Sheets of this shape, 57,000 a year, are stacked 13.3 mm high and bonded to form the fixed core of a small brushless motor. Measured from the axis, the core slides on a 41.96 mm tube with a 3.5 mm wide keyway, open to radius 17.5, and 28 magnets turn round it with their flats at radius 35.9. Three windings of eight coils share the core, one coil to a tooth, each coil with nine turns of 1 mm wire side by side along the radius; the wire drops in from outside after the stack has had 0.2 mm of insulation. The field alternates at up to 560 Hz, peak torque is 2.5 N m, and the motor runs in dry rooms.

At 560 Hz, thin silicon steel keeps eddy losses down, so the sheet is 0.35 mm M270-35A, and 38 of them make 13.3 mm. The yearly number pays for a progressive die that punches bore, slots and outline.

Three windings of eight coils need 24 teeth. The outside diameter of 71 mm leaves 0.4 mm to the magnets. Each tooth is 2.6 mm wide with parallel flanks, so the nine turns lie alike along it, in a slot from about radius 23.2 to 34.3.

The slot mouth is 2.4 mm. After insulation 2.0 mm is left, enough for a 1 mm wire to drop through, while the wide tooth tips still collect the magnets' flux. The yoke inside the slots is about 2.2 mm, more than half a tooth's width, which is what it needs to carry half a tooth's flux.

The bore is 42 mm, with a 3.4 mm tab reaching 1 mm inward to set the core's angle.

CAD program (build123d, mm):

```python
"""Lamination."""

from build123d import *

EDGE = 0.3  # corner radius of the tab
TEETH = 24
STATOR_D = 71
SLOT_ROOT_R, SLOT_TOP_R, SLOT_MOUTH, SLOT_CORNER = 23.2, 34.3, 2.4, 0.6
TOOTH_W = 2.6
SHEET_T = 0.35
STATOR_BORE = 42
KEY_W, KEY_H = 3.4, 1  # tab that clocks the stack
TOOTH_ANGLE = 360 / TEETH


def slot_corners():
    """One stator slot about x, as (x, y, corner radius); its mouth runs out past the rim."""
    def flank(radius):
        return Vector(radius, -TOOTH_W / 2).rotate(Axis.Z, TOOTH_ANGLE / 2)

    root, top = flank(SLOT_ROOT_R), flank(SLOT_TOP_R)
    half = [(root.X, root.Y, 2 * SLOT_CORNER), (top.X, top.Y, SLOT_CORNER / 2),
            (SLOT_TOP_R + SLOT_CORNER, SLOT_MOUTH / 2, SLOT_CORNER / 2), (STATOR_D / 2 + SLOT_CORNER, SLOT_MOUTH / 2, 0)]
    return [(x, -y, radius) for x, y, radius in half] + half[::-1]


def slot_outline():
    with BuildSketch(mode=Mode.PRIVATE) as slot:
        Polygon(*[(x, y) for x, y, _ in slot_corners()], align=None)
        for x, y, radius in slot_corners():
            if radius:
                fillet(slot.vertices().sort_by_distance((x, y, 0))[0], radius)
    return slot.sketch


def core_outline(slot):
    """Yoke and teeth, between slots of this outline."""
    with BuildSketch(mode=Mode.PRIVATE) as core:
        Circle(STATOR_D / 2)
        Circle(STATOR_BORE / 2, mode=Mode.SUBTRACT)
        with PolarLocations(0, TEETH, TOOTH_ANGLE / 2):
            add(slot, mode=Mode.SUBTRACT)
    return core.sketch


core = core_outline(slot_outline())
with BuildPart() as sheet:
    with BuildSketch():
        add(core)
        with Locations((STATOR_BORE / 2, 0)):
            RectangleRounded(2 * KEY_H, KEY_W, EDGE)
    extrude(amount=SHEET_T)

result = sheet.part
```
